Each end of a toy's hind axle needs a piece that runs in the housing and takes a clip-on leg. Distances are in mm outward from the middle of the axle.

1. Axle: flat steel bar, 3.5 x 2.5, h9, ends at 13.5.
2. Housing: ABS bore, 8.2 diameter, from 10 to 12.1.
3. Leg: ABS hole, 6.52 diameter with flats 5.42 apart, from 12.52 to 21.35, then an 8.2 counterbore. The flats are square to the bar's thin direction.
4. Inboard: at one end of the axle, a coil spring of 7.6 outside and 6.0 inside pushes outward at 8.6 with 12 N. At the other end, a ratchet's hub stands at 7.4.
5. Torque: up to 125 mN m.
6. A child pushes the leg on and pulls it off, many times.
7. The same piece serves both ends: 200,000 a year.

A clip that works many times, and a journal that runs in ABS, both point to acetal.

From the inside out, a 5.8 mm sleeve fits inside the spring or meets the ratchet at 7.4 mm. A 10 mm flange takes the spring's push and stops 0.2 mm short of the housing. An 8 mm journal follows, and then the leg's key: 6.4 mm round with flats 5.3 mm apart.

The key is split by a 1.9 mm slot into two prongs with barbs, 7.3 mm over both. Each must bend 0.39 mm to pass the leg's hole, a strain of 1.5 x 2.25 x 0.39 / 6.7² = 2.9%. The barbs' backs slope, so a firm pull frees the leg.

The axle's seat is 3.41 x 2.41 mm and 6.1 mm deep, 0.09 mm tight, because this grip alone resists the spring. It ends 1.2 mm before the slot.

The mould parts along the axis, so slot and barbs draw freely. One slide forms the seat.

The model, in CadQuery:

```python
"""Drive dog. Journal and keyed, barbed end of the axle; the flats face +X and -X."""

from math import radians, tan
import cadquery as cq

LEAD = 0.3  # lead-in chamfers
DOG_PRESS = 0.09  # the dogs' grip on the axle holds the clutch spring; their seats are gauged to +-0.045
BARB_RAMP, BARB_LAND = 35, 0.15  # a barb's back face, in degrees from its pin, lets go under a firm pull
TRUNK_HALF = 12.5
AXLE_W, AXLE_T, AXLE_EDGE, AXLE_L = 3.5, 2.5, 0.4, 27  # a flat bar, drawn to h9: both dogs can only go on in phase
DOG_SLEEVE, DOG_IN, DOG_FLANGE, DOG_FLANGE_T, DOG_JOURNAL = 7.4, 8.6, 10, 1.2, 8
SLEEVE_D = 5.8
DOG_D, DOG_FLATS, DOG_BARB, DOG_SLOT, DOG_SLOT_FROM, DOG_CATCH, DOG_TIP = 6.4, 5.3, 7.3, 1.9, 14.7, 21.4, 24


def slope(angle):
    return tan(radians(angle))


def turned(profile, angle=360):
    """A (radius, z) profile revolved about Z."""
    return cq.Workplane("XZ").polyline(profile).close().revolve(angle, (0, 0, 0), (0, 1, 0))


def axle_section(grow=0):
    return cq.Sketch().rect(AXLE_T + 2 * grow, AXLE_W + 2 * grow).vertices().fillet(AXLE_EDGE + grow)


def axle_seat(mouth, floor, press):
    """A press seat for the flat axle, with a lead-in."""
    plane = cq.Workplane("XY", origin=(0, 0, mouth))
    seat = plane.placeSketch(axle_section(-press / 2)).extrude(floor - mouth)
    lead_in = plane.placeSketch(axle_section(LEAD - press / 2)).extrude(LEAD, taper=45)
    return seat.union(lead_in)


def barb(d, over, catch, tip):
    """The barb toward +Y. It is an arc of its pin's own radius, so that all of it clears the hole at one deflection."""
    out = (over - d) / 2
    crest = catch + out / slope(BARB_RAMP)  # where the back ramp ends
    foot = catch - 0.1 / slope(BARB_RAMP)
    profile = [(0, foot), (d / 2 - out - 0.1, foot), (d / 2, crest), (d / 2, crest + BARB_LAND), (d / 2 - out - 0.2, tip), (0, tip)]
    return turned(profile, 180).translate((0, out, 0))


step = DOG_IN + DOG_FLANGE_T
catch = barb(DOG_D, DOG_BARB, DOG_CATCH, DOG_TIP)
pin = (
    turned([(0, TRUNK_HALF), (DOG_D / 2, TRUNK_HALF), (DOG_D / 2, DOG_TIP - 1.2), (DOG_D / 2 - 0.6, DOG_TIP), (0, DOG_TIP)])
    .union(catch)
    .union(catch.mirror("XZ"))
    .intersect(cq.Workplane("XY").box(DOG_FLATS, 2 * DOG_BARB, 2 * DOG_TIP))
)
journal = turned([(0, DOG_SLEEVE), (SLEEVE_D / 2 - 0.1, DOG_SLEEVE), (SLEEVE_D / 2, DOG_IN), (DOG_FLANGE / 2, DOG_IN), (DOG_FLANGE / 2, step), (DOG_JOURNAL / 2, step),
                  (DOG_JOURNAL / 2, TRUNK_HALF - LEAD), (DOG_JOURNAL / 2 - LEAD, TRUNK_HALF), (0, TRUNK_HALF)])
slot = (
    cq.Workplane("YZ")
    .center(0, DOG_TIP)
    .slot2D(2 * (DOG_TIP - DOG_SLOT_FROM), DOG_SLOT, 90)
    .extrude(DOG_FLATS, both=True)
)

result = journal.union(pin).cut(slot).cut(axle_seat(DOG_SLEEVE, AXLE_L / 2, DOG_PRESS))
```
